Please design the outer segment of a robot finger. It hinges on the inner segment and is curled by a small link.

Zero is the hinge's centre. The finger points to −z, its gripping side is −x, and y runs across. The inner segment ends in a fork with a slot from y −6.4 to +6.4. The slot's floor is 8 mm above the hinge, and the cheeks end in a 7.5 mm radius. A 3 mm steel pin is fixed in the cheeks. The link is 1.2 mm thick and lies from y 4.75 to 5.96. With the finger straight it pulls along a line 3 mm from the hinge. It turns on a 2 mm grooved pin, 10 mm long, at x −3.7, z −3.7, which this segment must hold.

The finger should end 42 mm from the hinge and be no wider than 20 mm, as others stand beside it. It curls from −5° to 100°. At its end it presses with 12 N. Yearly need: 240.

A force of 12 N at 42 mm is 0.5 N m about the hinge. With the finger straight the link acts only 3 mm from the axis, so it pulls with about 170 N. The 2 mm pin spreads that over 8.3 mm of its length: 10 MPa on average, but over 40 MPa at the end beside the link, which is close to what PA12 stands and must be tested. Powder printing gives the rounded shape and the hinge in one piece, without a mould.

The hinge is a tongue from y −6.15 to 4.5. It leaves 0.25 mm to the fork on one side and to the link on the other. Its 7.2 mm radius clears the slot's floor by 0.8 mm and leaves 1.9 mm of wall beside the link's pin. That pin is pressed into a 2 mm hole; the hinge hole is 3.2 mm, so the segment turns freely on its pin.

The pad starts 9.4 mm below the hinge, 1.9 mm clear of the cheeks. It is solid, 18 mm wide and 15 mm thick at the root, and tapers to a narrow end that leans toward the gripping side.

The curl to 100° sets where the pad starts. Just above the slot's floor the inner segment's gripping side lies at x −7.6. If the pad started 8.6 mm below the hinge, its root edge would meet that side at 97° and be 0.4 mm inside it at 100°. From 9.4 mm, the edge comes to x −7.95 at 100°, which leaves 0.3 mm.

The model, in CadQuery:

```python
"""Fingertip."""

import math
import cadquery as cq


def oval(w, u0, u1, v0, v1, fullness):
    """A superellipse in a box, at height w: fullness 2 is an ellipse, 6 nearly square."""
    shape = lambda c: math.copysign(abs(c) ** (2 / fullness), c) / 2
    angles = [math.radians(90 + k) for k in range(361)]
    fine = [cq.Vector((u0 + u1) / 2 + (u1 - u0) * shape(round(math.cos(a), 9)),
                      (v0 + v1) / 2 + (v1 - v0) * shape(round(math.sin(a), 9)), w) for a in angles]
    lengths = [(b - a).Length for a, b in zip(fine, fine[1:])]
    run = [sum(lengths[:k]) for k in range(len(lengths) + 1)]
    spots = [(sum(r <= s for r in run) - 1, s) for s in (run[-1] * k / 24 for k in range(24))]
    points = [fine[i] + (fine[i + 1] - fine[i]) * ((s - run[i]) / lengths[i]) for i, s in spots]
    return cq.Wire.assembleEdges([cq.Edge.makeSpline(points, periodic=True, parameters=list(range(25)))])


def evened(rows, count=18):
    """Rows at even steps, on curves that pass through the given ones and never overshoot them."""
    steps = [math.hypot(b[0] - a[0], max(abs(v - u) for u, v in zip(a[1:], b[1:]))) for a, b in zip(rows, rows[1:])]
    rates = [[(v - u) / h for u, v in zip(a, b)] for a, b, h in zip(rows, rows[1:], steps)]
    mean = lambda p, q: 2 * p * q / (p + q) if p * q > 0 else 0
    slopes = [rates[0], *(list(map(mean, a, b)) for a, b in zip(rates, rates[1:])), rates[-1]]
    starts, out = [sum(steps[:k]) for k in range(len(steps))], []
    for s in (sum(steps) * i / (count - 1) for i in range(count)):
        k = sum(start <= s for start in starts) - 1
        t, h = (s - starts[k]) / steps[k], steps[k]
        out.append([(1 - t) ** 2 * ((1 + 2 * t) * a + t * h * p) + t * t * ((3 - 2 * t) * b + (t - 1) * h * q)
                    for a, b, p, q in zip(rows[k], rows[k + 1], slopes[k], slopes[k + 1])])
    return out


def sculpted(rows):
    """A smooth solid through rows of (place, u0, u1, v0, v1, fullness)."""
    return cq.Solid.makeLoft([oval(*row) for row in evened(rows)])


DISTAL = 42
FINGER_SLOT = 6.4
MOTOR_HALF = 4.5
LINK_LEVER = (-3.7, -3.7)
FINGER_PIN = 3
FINGERTIP = [(-DISTAL, -3, 1, -3, 3, 2), (2 - DISTAL, -5, 3, -5.5, 5.5, 2.3), (9 - DISTAL, -6.5, 5, -7.5, 7.5, 2.6),
             (-22, -7, 7, -8.5, 8.5, 3), (-9.4, -7.5, 7.5, -9, 9, 3.4)]  # the root clears the inner segment at 100 degrees

# The knuckle's flanks run from the root's corners, tangent to its round end
KNUCKLE = 7.2
flank = math.atan2(-12, 5) + math.acos(KNUCKLE / math.hypot(5, 12))
u, v = KNUCKLE * math.cos(flank), KNUCKLE * math.sin(flank)

knuckle = (
    cq.Workplane("XZ", origin=(0, MOTOR_HALF, 0))
    .moveTo(-5, -12)
    .lineTo(5, -12)
    .lineTo(u, v)
    .threePointArc((0, KNUCKLE), (-u, v))
    .close()
    .moveTo(0, 0)
    .circle((FINGER_PIN + 0.2) / 2)
    .moveTo(*LINK_LEVER)
    .circle(1)
    .extrude(MOTOR_HALF + FINGER_SLOT - 0.25)
)

bone = cq.Workplane(obj=sculpted(FINGERTIP)).union(knuckle)

result = bone
```
